Holds a walking robot's battery and power board between decks 32 mm apart. Three a year. Datum: lower deck's top, body centre; x left, y rearward.
- Pack 42 × 135 × 25 enters from the rear; nose at y = −46, underside 3 up on foam. A pull tab, 14 wide and 0.5 thick, is stuck on the rear 60 of its top.
- Its door stands 3 up at y = 92 and pushes 20 N. Barbs 1 proud, 4.5 long, 10 high, catch at y = 112, 17 up.
- Rear servo flanges, 0–4 and 28–32 up, flank the bay beyond y = 98; servos slide out raised 3.9.
- Board 144 × 30, upright at x = 28.5; M2.5 at y = ±61.75, −17, 34, 16 up.
- Deck screws M2.5: (25.15, −17), (25.15, 34), (−24.6, −48.8). Socket screws: (±12.5, 94).
- Upper deck slots 2.6 × 10: (22.9, −25), (22.9, 45).
- Six ribbon leads, 4 wide and 1.3 thick, pass along front and right.
- Tie two 3.5 mains at (−32, 0, 21.5 up), (−20, −69, 18.5), (19, −72, 26).

One piece does a dozen small jobs here, and only three are needed a year, so I print it in PETG, standing on its underside. Bridges, tongues, cleats and the board's two round bosses need supports.

Walls 2.2 mm thick guide the pack with 0.8 mm a side. Two bridges, 28.8 mm up, hold it down from 0.8 mm above; over the pull tab the rear one leaves 0.3 mm. A sill 3 mm high with a ramp lifts its nose onto the foam.

At the rear the walls shrink to tongues from 8.1 to 27.6 mm up. A servo raised by 3.9 mm has its flanges at 7.9 and 31.9 mm, so it slides past. Windows in the tongues, 6 × 10.6 mm, take the door's barbs.

The left wall rises to 31.8 mm, carries the board on four bosses and keys into the upper deck with two tabs. Seven holes of 3.2 mm take heat-set M2.5 inserts.

Hooks with a 2 mm mouth let the ribbon leads in edgewise. Three cleats have a 4 × 2 mm tunnel for a tie.

The model, in FreeCAD:

```python
"""Battery cradle. A frame without a floor, which stands on the bottom plate."""

import FreeCAD as App
import Part
from FreeCAD import Vector

CLEAR = {2: 2.2, 2.5: 2.7, 3: 3.4}  # clearance holes
BUTTON_HEAD = {2.5: (4.7, 1.3, 1.5), 3: (5.7, 1.65, 2)}  # ISO 7380: head, height, key
INSERT_HOLE_D, INSERT_HOLE_L = 3.2, 5.5  # its hole is printed 0.3 under the knurl, which the melt then fills
PLATE_T = 1.6
AX_H = 32
LEAD_IN = 0.3
PAD_T = 3
CRADLE_X, CRADLE_FRONT, CRADLE_REAR, CRADLE_WALL, CRADLE_H = 21.8, -46, 116, 2.2, 15  # inside of the walls that guide and stop the pack; no lead crosses them
TONGUE_Y, TONGUE_ZS, CRADLE_LEAD_IN = 98, (8.1, 27.6), (1, 2)  # the walls end in flared tongues between the rear servos' flanges, with room to lift these out
BRIDGE_YS, BRIDGE_L, BRIDGE_Z, BRIDGE_LEAD_IN = (CRADLE_FRONT, 80), 8, 28.8, (4, 2)  # two bridges keep the pack's nose and tail down
CATCH_Y = 112
CATCH_Z = 17
BARB = (1, 4.5, 10)
CATCH_PLAY = (1.5, 0.3)
SILL_Y, RAMP_Y, RAMP_TIP = 90, (97, 103), 0.6  # a ramp lifts the pack's nose to the height of the pad
HUB_WALL_Y, CRADLE_TAB_YS, CRADLE_TAB_L, CRADLE_TAB_PLAY = (-65, 70), (-25, 45), 8, 0.4  # the left wall is tall, carries the hub, and keys into the top plate
BOSS_D, CRADLE_POST = 7, (-24.6, -48.8)  # round the inserts
CLIP_W, CLIP_ROOM, CLIP_T, CLIP_MOUTH, CLIP_FLOOR = 6, 5.5, 1.6, 2, 1.2  # hold the right legs' leads to the outside of the walls
FRONT_CLIP_XS, SIDE_CLIP_YS = (6, -8), (-26, 16, 44)
XT60_EARS = (12.5, 94)
SILL_FLOOR = 1.4
TIE_SLOT = (4, 2)
CLEAT_W, CLEAT_BAR, CLEAT_POST = 8, 2, 14  # the two mains are tied to three cleats, each with a tunnel behind its face
CLEATS = [(-32, 0, 21.5, -90, 7), (-20, -69, 18.5, 0, 20), (19, -72.3, 26, -15, 9)]  # the mains' x, y, height and heading, and the cleat's depth: at the waist, and on the right and left ahead of the pack
HUB_X = 28.5
HUB_RIB_YS, HUB_BOSS_YS = (-17, 34), (-61.75, 61.75)  # its four screws
POWER_D = 3.5
X, Z = Vector(1, 0, 0), Vector(0, 0, 1)


def mirrored(points):
    return [(-x, y) for x, y in reversed(points)]


def prism(points, direction):
    return Part.Face(Part.makePolygon(points + points[:1])).extrude(direction)


HUB_SCREWS = [Vector(HUB_X, y, AX_H / 2) for y in HUB_RIB_YS + HUB_BOSS_YS]
CRADLE_SCREWS = [((CRADLE_X + HUB_X) / 2, y) for y in HUB_RIB_YS] + [CRADLE_POST]
SILL_SCREWS = [(side * XT60_EARS[0], XT60_EARS[1]) for side in (1, -1)]
CLEAT_PLACES = [App.Placement(Vector(x, y, z), App.Rotation(Z, heading)) for x, y, z, heading, depth in CLEATS]


def clip_section():
    """A hook on the outside of a wall, with x measured from that wall; the leads go in edgewise past its lip."""
    outer, lip = CLIP_ROOM + CLIP_T, CRADLE_H - 0.8
    return [(0, 0), (outer, 0), (outer, CRADLE_H), (CLIP_MOUTH, CRADLE_H), (CLIP_MOUTH, lip), (CLIP_ROOM, lip - CLIP_ROOM + CLIP_MOUTH), (CLIP_ROOM, CLIP_FLOOR), (0, CLIP_FLOOR)]


outer, front, tall = CRADLE_X + CRADLE_WALL, CRADLE_FRONT - CRADLE_WALL, AX_H - CRADLE_TAB_PLAY / 2
flare, flare_length = CRADLE_LEAD_IN
clips = [(Vector(x, front, 0), Vector(0, -1, 0)) for x in FRONT_CLIP_XS] + [(Vector(-outer, y, 0), Vector(-1, 0, 0)) for y in SIDE_CLIP_YS]  # foot on the wall, and the way out
hook = clip_section()

# guide walls
side = [(outer, front), (outer, CRADLE_REAR), (CRADLE_X + flare, CRADLE_REAR), (CRADLE_X, CRADLE_REAR - flare_length), (CRADLE_X, CRADLE_FRONT)]
walls = prism([Vector(x, y, 0) for x, y in side + mirrored(side)], Z * tall)

# they are low between the bridges
low_y = BRIDGE_YS[0] + BRIDGE_L
walls = walls.cut(Part.makeBox(2 * outer, BRIDGE_YS[1] - low_y, tall, Vector(-outer, low_y, CRADLE_H)))

# under and over the tongues
for z in (TONGUE_ZS[0] - tall, TONGUE_ZS[1]):
    walls = walls.cut(Part.makeBox(2 * outer, CRADLE_REAR - TONGUE_Y, tall, Vector(-outer, TONGUE_Y, z)))

# windows for the door's barbs
window_l, window_h = BARB[1] + CATCH_PLAY[0], BARB[2] + 2 * CATCH_PLAY[1]
walls = walls.cut(Part.makeBox(2 * outer, window_l, window_h, Vector(-outer, CATCH_Y - window_l, CATCH_Z - window_h / 2)))

parts = []

# bridges
for y in BRIDGE_YS:
    section = [(0, BRIDGE_Z), (BRIDGE_L - BRIDGE_LEAD_IN[0], BRIDGE_Z), (BRIDGE_L, BRIDGE_Z + BRIDGE_LEAD_IN[1]), (BRIDGE_L, tall), (0, tall)]
    parts.append(prism([Vector(-CRADLE_X, y + dy, z) for dy, z in section], X * (2 * CRADLE_X)))

parts.append(Part.makeCylinder(BOSS_D / 2, CRADLE_H, Vector(*CRADLE_POST, 0)))

# the hub's wall
parts.append(Part.makeBox(CRADLE_WALL, HUB_WALL_Y[1] - HUB_WALL_Y[0], tall, Vector(CRADLE_X, HUB_WALL_Y[0], 0)))
for y in HUB_RIB_YS:
    parts.append(Part.makeBox(HUB_X - CRADLE_X, BOSS_D, tall, Vector(CRADLE_X, y - BOSS_D / 2, 0)))
for y in HUB_BOSS_YS:
    parts.append(Part.makeCylinder(BOSS_D / 2, HUB_X - CRADLE_X, Vector(CRADLE_X, y, AX_H / 2), X))
for y in CRADLE_TAB_YS:
    tab = Part.makeBox(CRADLE_WALL, CRADLE_TAB_L, PLATE_T, Vector(CRADLE_X, y - CRADLE_TAB_L / 2, tall))
    top_edges = [e for e in tab.Edges if e.CenterOfMass.z > tall + PLATE_T - 0.01]
    parts.append(tab.makeChamfer(LEAD_IN, top_edges))

# sill and ramp
section = [(SILL_Y, 0), (RAMP_Y[1], 0), (RAMP_Y[1], RAMP_TIP), (RAMP_Y[0], PAD_T), (SILL_Y, PAD_T)]
parts.append(prism([Vector(-CRADLE_X, y, z) for y, z in section], X * (2 * CRADLE_X)))

# carries the cleat at the waist
parts.append(Part.makeBox(CRADLE_WALL, CLEAT_POST, CLEATS[0][2] + POWER_D, Vector(-outer, CLEATS[0][1] - CLEAT_POST / 2, 0)))
for place, (*at, depth) in zip(CLEAT_PLACES, CLEATS):
    cleat = Part.makeBox(CLEAT_W, depth, 2 * POWER_D, Vector(-CLEAT_W / 2, POWER_D / 2, -POWER_D))
    slot = Part.makeBox(*TIE_SLOT, 2 * POWER_D, Vector(-TIE_SLOT[0] / 2, POWER_D / 2 + CLEAT_BAR, -POWER_D))
    parts.append(cleat.cut(slot).transformed(place.toMatrix()))

for foot, out in clips:
    along = out.cross(Z)
    start = foot - along * (CLIP_W / 2)
    parts.append(prism([start + out * x + Z * z for x, z in hook], along * CLIP_W))

cradle = walls.multiFuse(parts).removeSplitter()

holes = []
for x, y in SILL_SCREWS:
    holes.append(Part.makeCylinder(CLEAR[2.5] / 2, PAD_T, Vector(x, y, 0)))
    holes.append(Part.makeCylinder(BUTTON_HEAD[2.5][0] / 2 + 0.25, PAD_T - SILL_FLOOR, Vector(x, y, SILL_FLOOR)))
for x, y in CRADLE_SCREWS:
    holes.append(Part.makeCylinder(INSERT_HOLE_D / 2, INSERT_HOLE_L, Vector(x, y, 0)))
for at in HUB_SCREWS:
    holes.append(Part.makeCylinder(INSERT_HOLE_D / 2, INSERT_HOLE_L, at, -X))
for hole in holes:
    cradle = cradle.cut(hole)

result = cradle.removeSplitter()
Part.show(result)
```
